We need the fixed shell around a joint actuator's motor, 800 a year. Measure from its front joint face, and angles clockwise as seen from the front.

- Front: a bulkhead spigot, 95.97 mm across, enters 2.5 mm. A brake 93 mm across reaches to 13.5 mm.
- Motor: a steel stator, 90 mm across, sits from 17.5 to 32.5 mm. It reacts 2.9 N m and reaches 100 °C.
- Rear: the joint face is at 34 mm; a 96 mm spigot enters 2.5 mm.
- Screws on a 104 mm circle: twelve M3 from the front, every 30° from 0°, reaching 8.5 mm in. From the rear, six M3 every 60° from 0°, 9 mm in, and three M2 at 30°, 150° and 270°, 4.2 mm in.
- 3 mm dowels on that circle: front at 45°, 5 mm in; rear at 90°, 9.5 mm in.
- The brake's plug, 3.3 × 5 mm, must pass from front to rear at 210°, outside the stator's notched edge at 44 mm radius.

The outside may not exceed 110 mm. Both joints take a 96 × 1 mm O-ring.

The stator must stay centred and tight when hot. I turn the housing from 6061, which carries heat well, and cut the stator seat and rear pilot in one chucking. The seat is 89.91 mm, 0.09 mm tight. From 20 to 100 °C aluminium outgrows steel by 11.5 × 10⁻⁶ × 80 × 90 = 0.083 mm, so only 0.007 mm of grip remains, and adhesive backs it up. A turned seat varies by more than that, so 0.09 mm must be the least interference: the drawing must hold the seat to 89.91 +0/−0.02 mm, and no stator may measure under 90 mm. The rear pilot is cut to 96 mm, the spigot's own size, because the stator then swells it by about 0.04 mm, which is the spigot's play; fit the stator first.

A ledge 3.5 mm thick, bored to 88 mm, stops the stator at 17.5 mm. An undercut in the corner lets the stack sit square.

The wall is 10 mm at the seat and 7 mm at the 96 mm pilots, which leaves 1.5 mm outside the M3 threads. Those are 10 mm deep, beyond the screws' reach. Steps 0.75 mm deep at both faces squeeze the 1 mm O-rings by a quarter.

For the plug I mill a tunnel out to 47.7 mm radius. It cuts the ledge and seat but stops just inside the 48 mm pilot radius, so both sealing joints stay whole.

The part in build123d (millimetres):

```python
"""Motor housing.

The solid's front joint face is at z = 0, and z runs to the rear. Names that end in _Y are stations behind
the actuator's output face, which lies 42.5 mm in front of that joint face.
"""

import math
from build123d import *

SHRINK = 0.09  # the interference of the stator, which is dropped with adhesive into the heated housing and stays tight at 100 C
EDGE = 0.3
LEAD = 0.5
PITCH = {2: 0.4, 2.5: 0.45, 3: 0.5, 4: 0.7, 12: 1.5}
RUN_OUT = 3  # pitches drilled past a blind thread
RIM_D = 110
HOUSING_Y = 42.5
PLATE_Y = 76.5
TIE_R = 52
FRONT_SCREWS, REAR_SCREWS = (TIE_R, 12, 0), (TIE_R, 6, 0)
TIE_THREAD = 10
PLATE_SCREWS = (TIE_R, 3, 30)
SMALL_THREAD = 5
FRONT_DOWEL = (TIE_R, 1, 45)
REAR_DOWEL = (TIE_R, 1, 90)
DOWEL_D = 3
DOWEL_L = 16
DOWEL_ROOM = 0.3
DOWEL_RUN_OUT = 0.6
FRONT_DOWEL_Y = 31.5
REAR_DOWEL_Y = 67
PILOT_D = 96
O_WIDTH = 1.3
O_DEPTH = 0.75
LEAD_ANGLE = 210
TUNNEL_W = 9
TUNNEL_R = 47.7
TUNNEL_CORNER = 3
STATOR_D = 90
STATOR_Y = 60
LEDGE_Y, LEDGE_D, STATOR_MOUTH_Y, UNDERCUT_D, UNDERCUT_W = 56.5, 88, 73.5, 90.5, 1.1
DOWN = (Align.CENTER, Align.CENTER, Align.MAX)


def chamfered(corners):
    """The (diameter, z) points of a half section whose corners are (diameter, station) or (diameter, station, chamfer)."""
    front, points = min(c[1] for c in corners), []
    for before, (d, y, *cut), after in zip(corners[-1:] + corners[:-1], corners, corners[1:] + corners[:1]):
        for toward in (before, after) if cut else (None,):
            part = cut[0] / math.hypot((toward[0] - d) / 2, toward[1] - y) if cut else 0
            step = ((toward[0] - d) * part, (toward[1] - y) * part) if cut else (0, 0)
            points.append((round(d + step[0], 4), round(y + step[1] - front, 4)))
    return points


def section(corners):
    with BuildSketch(Plane.XZ) as half:
        with BuildLine():
            Polyline([(d / 2, z) for d, z in chamfered(corners)], close=True)
        make_face()
    return half.sketch


def o_ring_step(bore, face, way):
    """The corners from a pilot bore out to its face, with the step for an O-ring; way is 1 if the face looks to the rear."""
    floor, wide = face - way * O_DEPTH, bore + 2 * O_WIDTH
    return [(bore, floor, EDGE), (wide, floor), (wide, face)][::-way]


def angles(pattern):
    _, count, first, *step = pattern
    return [first + k * (step[0] if step else 360 / count) for k in range(count)]


def on_front(pattern, z=0):
    """Places on a face that looks to the output, for holes that go in toward the rear."""
    return Locations([Rot(0, 0, a) * Pos(pattern[0], 0, z) * Rot(180, 0, 0) for a in angles(pattern)])


def on_rear(pattern, z):
    return Locations([Rot(0, 0, a) * Pos(pattern[0], 0, z) for a in angles(pattern)])


def bore(d, depth):
    Cylinder(d / 2, depth, align=DOWN, mode=Mode.SUBTRACT)


def tapped(size, depth):
    bore(size, depth)
    bore(size - PITCH[size], depth + RUN_OUT * PITCH[size])


def reamed(depth):
    bore(DOWEL_D, depth)
    bore(DOWEL_D - 0.2, depth + DOWEL_RUN_OUT)


def groove(floor_d, rim_d, z):
    with BuildSketch(Plane.XY.offset(z)) as ring:
        Circle(rim_d / 2)
        Circle(floor_d / 2, mode=Mode.SUBTRACT)
    return ring.sketch


HOUSING = [(RIM_D, HOUSING_Y, EDGE), (RIM_D, PLATE_Y, EDGE), *o_ring_step(PILOT_D, PLATE_Y, 1), (PILOT_D, STATOR_MOUTH_Y),
           (STATOR_D - SHRINK, STATOR_MOUTH_Y, LEAD), (STATOR_D - SHRINK, STATOR_Y), (LEDGE_D, STATOR_Y), (LEDGE_D, LEDGE_Y, EDGE), (PILOT_D, LEDGE_Y),
           *o_ring_step(PILOT_D, HOUSING_Y, -1)]
HOUSING_L = PLATE_Y - HOUSING_Y
HOUSING_DOWEL_DEPTHS = (FRONT_DOWEL_Y + DOWEL_L - HOUSING_Y + DOWEL_ROOM, PLATE_Y - REAR_DOWEL_Y + DOWEL_ROOM)


def tunnel():
    with BuildSketch() as way_through:
        with PolarLocations(TUNNEL_R - TUNNEL_W / 2, 1, LEAD_ANGLE):
            RectangleRounded(TUNNEL_W, TUNNEL_W, TUNNEL_CORNER)
    return way_through.sketch


with BuildPart() as housing:
    revolve(section(HOUSING), Axis.Z)
    extrude(groove(LEDGE_D, UNDERCUT_D, STATOR_Y - HOUSING_Y), UNDERCUT_W, mode=Mode.SUBTRACT)
    with on_front(FRONT_SCREWS):
        tapped(3, TIE_THREAD)
    with on_front(FRONT_DOWEL):
        reamed(HOUSING_DOWEL_DEPTHS[0])
    with on_rear(REAR_SCREWS, HOUSING_L):
        tapped(3, TIE_THREAD)
    with on_rear(PLATE_SCREWS, HOUSING_L):
        tapped(2, SMALL_THREAD)
    with on_rear(REAR_DOWEL, HOUSING_L):
        reamed(HOUSING_DOWEL_DEPTHS[1])
    extrude(tunnel(), HOUSING_L, mode=Mode.SUBTRACT)

result = housing.part
```
